- Travels with the plunger of a die casting machine. It carries the rod that trips the position switches, and it keeps the plunger's coupling from working loose.
- Datum: the shot axis and the shoulder of the piston rod. Ahead of the shoulder the rod has 105 mm of M64 x 3 thread. The coupling, 98 mm across, takes the front 45 mm.
- The switch rod lies parallel, 160 mm above the axis. It is 20 mm thick, with a shoulder and an M16 end 68 mm long. A chamfer of 1.5 mm leaves the shoulder a flat only 17 mm across. A round nut, 37 mm across, takes the last 23 mm.
- That rod slides in a fixed guide, so this part must stand upright when tight.
- The cylinder's gland begins 15 mm behind the shoulder.
- Moves 420 mm at up to 5 m/s. It carries no squeeze force.
- Spat metal and die spray.
- 60 a year are needed.

One part can do both jobs if its hub is a lock nut. It is screwed on toward the rod's shoulder and turned upright, and the coupling is tightened against its face. Neither can then unscrew.

I flame cut it from C45 plate and mill it round, then face and thread the hub on a vertical lathe. At 60 a year a forging die wouldn't pay.

The hub is 60 mm thick, which uses all the thread that the coupling leaves, and 135 mm across. The arm is 45 mm thick, so that 23 mm of the switch rod's M16 end is left for its nut.

Toward the eye the arm narrows from about 54 mm at the hub to 37 mm, the nut's diameter. Weight out there would bend the arm each time the plunger starts and stops. Its roots at the hub are rounded by 12 mm for the same reason.

The eye's hole is 16.5 mm. That play lets the switch rod line up with its guide before the nut is tightened, provided that the rod's shoulder bears flat. With a chamfer of 1.5 mm it would bear on a rim only 0.2 mm wide, which the nut would crush, and the chamfer would then centre itself in the hole and work loose. A tighter hole is no cure: even at 16 mm the rim would be under 0.5 mm. So I have asked the switch rod's designer to bring the chamfer at that shoulder down from 1.5 to 0.3 mm, which gives a rim 1.4 mm wide.

The part in CadQuery (millimetres):

```python
"""Switch arm. It locks the coupling on the shot rod's nose, and draws the switch rod along.

The shot axis is z, and y points up. z = 0 is the face that meets the coupling; the piston rod's shoulder lies at z = 60."""

import math
import cadquery as cq


def polar(r, angle, u=0, v=0):
    return u + r * math.cos(math.radians(angle)), v + r * math.sin(math.radians(angle))


ARM_T = 60
NOSE_THREAD = (64, 3)
SWITCH_ROD_Z = 160
ARM_HUB = 135
ARM_EYE = 37
ARM_WEB = 45

lean = math.degrees(math.asin((32 - ARM_EYE / 2) / SWITCH_ROD_Z))
root = polar(32, lean)
tip = polar(ARM_EYE / 2, lean, 0, SWITCH_ROD_Z)

web = (
    cq.Workplane("XY")
    .moveTo(*root)
    .lineTo(*tip)
    .threePointArc((0, SWITCH_ROD_Z + ARM_EYE / 2), (-tip[0], tip[1]))
    .lineTo(-root[0], root[1])
    .close()
    .extrude(ARM_WEB)
    .union(cq.Workplane("XY").circle(ARM_HUB / 2).extrude(ARM_WEB))
    .edges("|Z")
    .filter(lambda e: 30 < e.Center().y < ARM_HUB / 2)
    .fillet(12)
)

hub = (
    cq.Workplane("XY", origin=(0, 0, ARM_WEB))
    .circle(ARM_HUB / 2 - 1)
    .extrude(ARM_T - ARM_WEB)
    .faces(">Z")
    .edges()
    .chamfer(6)
)

holes = (
    cq.Workplane("XY")
    .circle(NOSE_THREAD[0] / 2)
    .moveTo(0, SWITCH_ROD_Z)
    .circle(16.5 / 2)
    .extrude(ARM_T)
)

result = web.union(hub).cut(holes)
```
